Pool liners must not be scuffed when a 4.5 kg skimmer meets the wall. This part guards its rear left corner and, turned half round, the front right one.

- Datum: centre of the skimmer at ground level; x to the left, y to the rear, mm.
- The corner's faces lie at x = 213.5 and y = 209.4 and meet in an 8 mm radius.
- The corner is split at z = 29. Below the split the side face steps in to x = 213.
- The lower half's 3 mm wall has two notches, 4.4 wide, from z = 19 up to the split: one in the end face at x = 181, one in the side face at y = 189. The upper half closes them.
- It must stay on through repeated knocks and rubbing, in chlorinated water and sun.
- We assemble by hand and cannot mould two materials together.
- 100,000 a year.

A soft corner that cannot be moulded onto the hull has to be its own piece, so this is an injection-moulded TPE angle. It stands about 4 mm proud of both faces, so it touches the wall before the hard corner does. It covers z = 9 to 35 and so bridges the split, with 0.1 mm between it and the upper half at the split. Its upper and lower edges are rounded to 1.2 mm.

Two T-shaped tabs hold it without screws or glue. Each neck is 4.2 mm wide for the 4.4 mm notch. Behind the wall the head widens to 9.4 mm and is 2.4 mm thick, so a pull outward meets solid material. The tabs drop in from above, and the upper half traps them when the hull is closed.

One tab sits on each face, so a rub along either wall cannot peel the bumper off round the corner. The tabs' tops lie level with the split, where the mould also parts.

CAD program (CadQuery, mm):

```python
"""Bumper left. Here x runs to the right, against the brief's, so the finished part lies at negative x."""

from math import radians, sin, tan
import cadquery as cq

BASE_WALL = 3
RIB_DRAFT = 0.6
WIDTH, LENGTH = 435, 427
PONTOON_X = 181.5
PONTOON_HALF = 32
PONTOON_EDGE = 8
PONTOON_END = 209.4
SEAM_Z = 29
BUMPER_Z, BUMPER_X, BUMPER_Y = (9, 35), 161, 175
BUMPER_TABS, TAB_Z, TAB_W = (181, 189), 19, 4.4  # on the end face and on the side face


def outline(corners, z):
    """A closed outline through corners (x, y) or (x, y, radius)."""
    points, ends = [cq.Vector(*c[:2]) for c in corners], []
    for i, p in enumerate(points):
        r = corners[i][2] if len(corners[i]) > 2 else 0
        a, b = (points[i - 1] - p).normalized(), (points[(i + 1) % len(points)] - p).normalized()
        half = a.getAngle(b) / 2
        ends.append((p + a * (r / tan(half)), p + (a + b).normalized() * (r / sin(half) - r), p + b * (r / tan(half))) if r else (p,))
    start = ends[0][-1]
    wire = cq.Workplane("XY", origin=(0, 0, z)).moveTo(start.x, start.y)
    for end in ends[1:] + ends[:1]:
        wire = wire.lineTo(end[0].x, end[0].y)
        if len(end) > 1:
            wire = wire.threePointArc((end[1].x, end[1].y), (end[2].x, end[2].y))
    return wire.close().val()


def inset(corners, by):
    """The corners of an outline that lies further in."""
    points, moved = [cq.Vector(*c[:2]) for c in corners], []
    hand = 1 if sum(p.cross(q).z for p, q in zip(points, points[1:] + points[:1])) > 0 else -1
    for i, p in enumerate(points):
        a, b = (p - points[i - 1]).normalized(), (points[(i + 1) % len(points)] - p).normalized()
        q = p + cq.Vector(-a.y - b.y, a.x + b.x) * (hand * by / (1 + a.dot(b)))
        r = corners[i][2] if len(corners[i]) > 2 else 0
        moved.append((q.x, q.y, r and max(r - by * (1 if hand * a.cross(b).z > 0 else -1), 0.3)))
    return moved


def mirrored(half):
    """The corners of an outline that is symmetric about its second axis."""
    return half + [(-c[0], *c[1:]) for c in half[::-1] if c[0]]


def prism(corners, z0, z1, draft):
    """The outline at z0, carried to z1 and leaning in on the way by the draft."""
    end = inset(corners, abs(z1 - z0) * tan(radians(draft)))
    return cq.Workplane(obj=cq.Solid.makeLoft([outline(corners, z0), outline(end, z1)], True))


def bumper():
    """The bumper of the rear right corner. Its two T-shaped tabs are trapped in the seam."""
    x, y, gap = PONTOON_X + PONTOON_HALF, PONTOON_END, 0.1
    plan = [(BUMPER_X, y + gap), (x + gap, y + gap, PONTOON_EDGE), (x + gap, BUMPER_Y), (WIDTH / 2, BUMPER_Y, 2), (WIDTH / 2, LENGTH / 2, 12), (BUMPER_X, LENGTH / 2, 2)]
    neck, head, deep = TAB_W / 2 - 0.1, TAB_W / 2 + 2.5, BASE_WALL + 0.3
    tab = prism(mirrored([(neck, 2), (neck, -deep), (head, -deep), (head, -deep - 2.4)]), SEAM_Z, TAB_Z, RIB_DRAFT)
    return (
        prism(plan, SEAM_Z, BUMPER_Z[0], RIB_DRAFT)
        .union(prism(plan, SEAM_Z, BUMPER_Z[1], RIB_DRAFT))
        .edges("<Z or >Z")
        .fillet(1.2)
        .union(tab.translate((BUMPER_TABS[0], y, 0)))
        .union(tab.rotate((0, 0, 0), (0, 0, 1), -90).translate((x - 0.5, BUMPER_TABS[1], 0)))
    )


def make_bumper_left():
    return bumper().mirror("YZ")


result = make_bumper_left()
```
